- Job: one of two long side members in the base of a benchtop test machine. It carries the deck and stands on foot plates.
- Datum: its left end, which butts against a corner post 80 mm high with a 40 mm wide face.
- The right end, at 866 mm, takes a bought end cap with two 6.9 mm pegs, 10 mm long and 40 mm apart, one above the other.
- Deck on top: M6 screws on the centre line at 280, 490 and 700 mm, and at 70 mm on the rear member.
- Foot plates below: M6 screws on the centre line at 20, 766 and 846 mm.
- A drive hung under the deck reaches 77 mm down and must stay hidden.
- Load: half of a 72 kg machine, 353 N, at worst midway between feet 826 mm apart.
- Indoor laboratory, gritty dust.
- 120 a year, in small lots, with no money for dies.

The member has to match an 80 x 40 mm post face, hide a 77 mm deep drive and take M6 screws above and below. Stock 40 x 80 mm slotted profile in 6063-T6, stood on edge, does all three. It is sawn to 866 mm and anodised, and needs no drilling: T-nuts in the 8 mm slots sit wherever the deck and foot plates want them, including the extra place on the rear member.

The two 6.8 mm cores lie 40 mm apart, so the end cap's 6.9 mm pegs press straight in.

For strength I count only the four corners, which keep 75 mm² each around their small cavities and lie 35 mm from the middle: I = 4 x 75 x 35² = 367,500 mm⁴. With 353 N at mid-span the moment is 73 N·m, the stress 8 MPa and the sag 0.16 mm. The rest of the section only improves on that.

The part in CadQuery (millimetres):

```python
"""Long member."""

import cadquery as cq

LENGTH = 950
PROFILE_W, PROFILE_H, SLOT_W, SLOT_LIP, CORE_D = 40, 80, 8.2, 4.3, 6.8  # 40 series profile, slot 8
POST = 80
END_CAP_T = 4
FRAME_END = LENGTH - END_CAP_T
MID = PROFILE_W / 2


def pair(pitch):
    return -pitch / 2, pitch / 2


def mirrored(*half):
    return [*half, *[(-u, v) for u, v in reversed(half)]]


def prism(points, length):
    return cq.Workplane("YZ").polyline(points).close().extrude(length)


def t_slot(length):
    return prism(
        mirrored((SLOT_W / 2, 0), (SLOT_W / 2, SLOT_LIP), (10, SLOT_LIP), (10, 7.5), (5, 12.3)),
        length,
    )


def frame_member(length):
    # Cores and cavities of the extrusion
    slot = t_slot(length)
    cavity = prism(
        mirrored((5, -12.3), (10, -7.3), (17.3, -7.3), (17.3, 7.3), (10, 7.3), (5, 12.3)),
        length,
    )
    cores = cq.Workplane("YZ").pushPoints([(0, v) for v in pair(PROFILE_W)]).circle(CORE_D / 2).extrude(length)
    corners = cq.Workplane("YZ").rarray(30, 70, 2, 2).rect(5, 5).extrude(length)

    body = cq.Workplane("YZ").rect(PROFILE_W, PROFILE_H).extrude(length).edges("|X").fillet(1)
    for turn in (0, 180):
        end_slot = slot.translate((0, 0, -PROFILE_H / 2))
        body = body.cut(end_slot.rotate((0, 0, 0), (1, 0, 0), turn))
        for v in pair(PROFILE_W):
            side_slot = slot.rotate((0, 0, 0), (1, 0, 0), 90).translate((0, MID, v))
            body = body.cut(side_slot.rotate((0, 0, 0), (1, 0, 0), turn))
    return body.cut(cavity).cut(cores).cut(corners)


length = FRAME_END - POST

result = frame_member(length)
```
